This part backs a nylon gear rack where it crosses the open gap between two towers. Measured from the outer end of the near tower, the flat tower caps run from 0 to 30 mm and from 224 to 260 mm, both at the same height. M3 screws go down into them at 5, 25, 229 and 255 mm, all on one line; those at 25 and 229 mm also hold the rack, which is 9 mm wide and 6 mm high, with 3.75 mm left under its teeth. A pinion on top pushes with up to 13 N along the rack and 4.7 N down, anywhere in the gap. A carriage passes 1.5 mm below the caps' top level, and its body stands 7.5 mm to the left of the screw line. The pinion's height can still be set to suit. One is made a year, for indoor use.

Teeth of module 1 engage by 2 mm, so sag is what counts here. At a modulus of 2000 MPa, the nylon under the teeth, clamped at both ends, would sag about 2.3 mm under 4.7 N and drop out of mesh.

A 10 x 3 mm aluminium flat, clamped by two screws at each end, sags 4.7 x 194³ / (192 x 69 000 x 22.5) = 0.12 mm. It lies on top of the caps, so the 1.5 mm over the carriage stays free, and at 10 mm wide it keeps 2.5 mm from the carriage's body.

It runs the full 260 mm, so it rests on the whole depth of both caps. Stock flat only needs sawing to length and four 3.4 mm holes drilled in a jig.

The part in CadQuery (millimetres):

```python
"""Rack bar. Origin in the middle of its underside, x along the bar toward the far tower;
the near tower's outer end is at x = -130."""

import cadquery as cq

M3_CLEAR = 3.4
BRIDGE_X, NEAR_Y, FAR_Y = -22, -113, 114
TOWER_W = 66
NEAR_D = 30
FAR_D = 36
TOWER_INSET = 5
BAR_W, BAR_T = 10, 3
NEAR_FACE, FAR_FACE = NEAR_Y + NEAR_D / 2, FAR_Y - FAR_D / 2
BAR_L = FAR_FACE + FAR_D - NEAR_FACE + NEAR_D
BRIDGE_Y = FAR_FACE + FAR_D - BAR_L / 2


def square(x, y, width, length):
    """The corners of a hole pattern, left ones first."""
    return [(x + i * width / 2, y + j * length / 2) for i in (-1, 1) for j in (-1, 1)]


def tower_holes(x, y, depth):
    return square(x, y, TOWER_W - 2 * TOWER_INSET, depth - 2 * TOWER_INSET)


NEAR_BOLTS, FAR_BOLTS = tower_holes(BRIDGE_X, NEAR_Y, NEAR_D), tower_holes(BRIDGE_X, FAR_Y, FAR_D)
BAR_HOLES = [y - BRIDGE_Y for _, y in NEAR_BOLTS[2:] + FAR_BOLTS[2:]]

result = (
    cq.Workplane("XY")
    .box(BAR_L, BAR_W, BAR_T, centered=(True, True, False))
    .faces(">Z")
    .workplane()
    .pushPoints([(x, 0) for x in BAR_HOLES])
    .hole(M3_CLEAR)
)
```
